4,000 a year of this one: the fitting at the inner end of a drone's detachable arm, for anticlockwise rotors. It plugs into the fuselage and carries the arm.

Measure z outward from the socket's mouth, y up, angles from x.

- Socket: bore 23 to z -5.5, tapering to 22 at z -7, floor at z -12. Two slots, 3.1 wide and 4.4 deep, at 15° and 165° stop the arm turning. The joint must keep rain out.
- Collar: its M28 x 1.5 internal thread passes over this part from outside; then its shoulder presses toward the socket at z 3.
- Arm tube: 20 outside, 18 inside, starts at z 3. A 2 mm hole 6 from its end must sit at 93°, which leans the motor by 3°.
- Electrical plug: 15 mm body from z -11.7 to -4.2, with a key 3 wide, 1 high and 2.3 long at the bottom; leads leave outward.

Load: 15 N across the arm at z 158.

The arm's whole moment passes through this joint, 15 x 155 = 2.3 N m where the tube begins. A part turned from 6061-T6 gives the close diameters that socket, seal and tube need.

The spigot is stepped, 22.94 then 21.94, to follow the socket's bore with 0.06 of play. A groove with a 19.6 floor holds a 1.5 mm O-ring, which the 22 bore squeezes by a fifth. The 26 mm flange, 3 thick, is clamped between socket and collar.

Lugs milled from the solid would waste a turned shape. Two 2.98 holes take pressed 3 mm dowels instead, and their angles mark the arm's hand.

The shank fills the tube for 25 mm with 0.12 all round for adhesive. At 17.8 outside and 14 inside it is the weakest section: 2,330 / 338 = 7 MPa. A pin hole at 93° fixes the lean while the bond cures. The 14 bore passes the leads, and its step stops the plug.

The part in CadQuery (millimetres):

```python
"""Arm insert CCW. ."""

import cadquery as cq

POD_TWIST = 3  # each pod leans about its arm, so that its thrust helps to yaw
SPIGOT_D = 22
SOCKET_DEPTH = 12
PLUG_D = 15
PLUG_END = -4.2
KEY_W, KEY_H, KEY_DEPTH = 3, 1, 2.5  # the notches that clock plug and receptacle
FLANGE_D, FLANGE_T, INSERT_BORE, BOND_LENGTH, ORING_Z = 26, 3, 14, 25, -8.8
ENTRY_D = 23
ENTRY_DEPTH = 5.5
LUG_HOLE = 2.98
LUG_Z = -2.4
LUG_ANGLES = {1: (15, 165), -1: (30, 150)}  # by turning sense, so that an arm enters only a socket of its own hand
TUBE_PIN_D = 2
TUBE_PIN_Z = 9
TUBE_D = 20
TUBE_WALL = 1


def turned(points):
    """A solid of revolution about Z, from a closed profile through points (radius, z)."""
    return cq.Workplane("XZ").polyline(points).close().revolve(360, (0, 0, 0), (0, 1, 0))


def radial_pin(d, z, angle):
    """A rod from the axis outward at height z, turned about Z by angle."""
    return cq.Workplane("YZ", origin=(0, 0, z)).circle(d / 2).extrude(12).rotate((0, 0, 0), (0, 0, 1), angle)


def key(seat_d, z0, z1):
    """A round-ended notch at the bottom of a plug's seat."""
    reach = seat_d / 2 + KEY_H
    return (
        cq.Workplane("XY", origin=(0, 0, z0))
        .center(0, -reach / 2)
        .rect(KEY_W, reach)
        .extrude(z1 - z0)
        .edges("|Z and <Y")
        .fillet(KEY_W / 2 - 0.01)
    )


SPIGOT_R, SHANK_R, INSERT_BACK, INSERT_END = (SPIGOT_D - 0.06) / 2, TUBE_D / 2 - TUBE_WALL - 0.12, 0.3 - SOCKET_DEPTH, FLANGE_T + BOND_LENGTH
ORING_GROOVE_R, ORING_GROOVE_W = 9.8, 2.15
ENTRY_R = SPIGOT_R + (ENTRY_D - SPIGOT_D) / 2
INSERT_SPIGOT = [(SPIGOT_R - 0.6, INSERT_BACK), (SPIGOT_R, INSERT_BACK + 0.6), (SPIGOT_R, -ENTRY_DEPTH - 0.5), (ENTRY_R, 0.4 - ENTRY_DEPTH), (ENTRY_R, 0),
                 (FLANGE_D / 2, 0), (FLANGE_D / 2, FLANGE_T)]
INSERT_SHANK = [(SHANK_R, FLANGE_T), (SHANK_R, INSERT_END - 1), (SHANK_R - 0.5, INSERT_END), (INSERT_BORE / 2, INSERT_END)]
PLUG_SEAT = [(INSERT_BORE / 2, PLUG_END), (PLUG_D / 2, PLUG_END), (PLUG_D / 2, INSERT_BACK + 0.3), (PLUG_D / 2 + 0.3, INSERT_BACK)]
sense = 1

groove_z0, groove_z1 = ORING_Z - ORING_GROOVE_W / 2, ORING_Z + ORING_GROOVE_W / 2

arm_insert = (
    turned(PLUG_SEAT + INSERT_SPIGOT + INSERT_SHANK)
    .cut(turned([(ORING_GROOVE_R, groove_z0), (12, groove_z0), (12, groove_z1), (ORING_GROOVE_R, groove_z1)]))
    .cut(key(PLUG_D, INSERT_BACK - 1, INSERT_BACK + KEY_DEPTH))
)
for a in LUG_ANGLES[sense]:
    arm_insert = arm_insert.cut(radial_pin(LUG_HOLE, LUG_Z, a))
arm_insert = arm_insert.cut(radial_pin(TUBE_PIN_D - 0.02, TUBE_PIN_Z, 90 + sense * POD_TWIST))

result = arm_insert
```
